A sealed keypad's front film has to be bonded to the film that covers its snap domes, yet stay free over every key. This layer does the bonding.

Positions are from a point 3 mm above the middle of the 180 x 102 mm keypad:
- 22 keys, at X ±16, ±37, ±58 and Y 10, -8, -26, -44, without (-16, 10) and (-58, 10). Each is a raised cone 14 mm across that rolls down through the film's plane.
- Air slots, 3 mm wide, in the film below start 5.5 mm above or below the key centres and must stay open.
- Display window 66 x 12 at (0, 28.5); 3 mm lay-up pins at (±84, -3).
- The key's free play allows 0.05 mm of thickness.
- Cut webs no narrower than 3 mm.

What matters here is the size of the openings. Adhesive under a cone's edge would hold it down and stiffen the key, so each opening must exceed 14 mm. The keys stand 21 mm apart across and 18 mm apart down. Taking off 3 mm for the web gives 18 x 15 mm, the largest opening that can still be cut. It leaves 2 mm beside the cone and 0.5 mm above and below it.

The web under the bottom row sets the film's height. Those openings end at Y -51.5, and a film 102 mm high would end at Y -54, which leaves 2.5 mm, 0.5 mm short of the least web. Smaller openings would bring the adhesive up to the cones, so this layer is 180 x 103 mm about the same middle. It ends at Y -54.5, which gives 3 mm. The designers of the rear adhesive, key circuit, switch spacer, dome retainer and overlay are asked for the same 180 x 103 mm outline. At 102 mm they would leave 0.5 mm of this layer's adhesive bare along the top and bottom edges.

The same opening reaches 7.5 mm above and below the key's centre. It uncovers 2 mm of each air slot, so air trapped under the film can get out.

The material is double-coated polyester film, 0.05 mm thick, cut on a steel-rule die. The window and the two pin holes line it up with the other layers.

The model, in CadQuery:

```python
"""Overlay spacer."""

import cadquery as cq

CORNER_R = 2
MIDDLE = (0, -3)
DISPLAY_AT = (0, 28.5)
DISPLAY_WINDOW = (66, 12)
KEYPAD = (180, 103)  # leaves a 3 mm web under the bottom row
KEYPAD_R = 1
JIG_HOLES, JIG_HOLE = [(side * 84, MIDDLE[1]) for side in (-1, 1)], 3  # backer and layers are laid up on two pins
OVERLAY_SPACER_T = 0.05
KEY_X, KEY_Y, BLOCK_X, BLOCK_Y = 21, 18, 37, -17
NUMBER_KEYS = [(BLOCK_X + i * KEY_X, BLOCK_Y + j * KEY_Y) for j in (1.5, 0.5, -0.5, -1.5) for i in (-1, 0, 1)]
FUNCTION_KEYS = [(-BLOCK_X + i * KEY_X, BLOCK_Y + j * KEY_Y) for j in (-0.5, -1.5) for i in (-1, 0, 1)]
ARROW_KEYS = [(-BLOCK_X + i * KEY_X, BLOCK_Y + j * KEY_Y) for i, j in ((0, 1.5), (-1, 0.5), (0, 0.5), (1, 0.5))]
KEYS = NUMBER_KEYS + FUNCTION_KEYS + ARROW_KEYS
KEY_OPENING = (18, 15)


def rounded_plates(points, size, radius, thickness):
    """Plates with rounded corners, centred on the points."""
    return cq.Workplane("XY").pushPoints(points).rect(*size).extrude(thickness).edges("|Z").fillet(radius)


def layer(thickness, openings=None):
    """One layer of the keypad, with the display's window, the jig's holes and openings of its own."""
    film = (
        rounded_plates([MIDDLE], KEYPAD, KEYPAD_R, thickness)
        .cut(rounded_plates([DISPLAY_AT], DISPLAY_WINDOW, CORNER_R, thickness))
        .cut(cq.Workplane("XY").pushPoints(JIG_HOLES).circle(JIG_HOLE / 2).extrude(thickness))
    )
    if openings:
        film = film.cut(openings)
    return film


openings = rounded_plates(KEYS, KEY_OPENING, CORNER_R, OVERLAY_SPACER_T)

result = layer(OVERLAY_SPACER_T, openings)
```
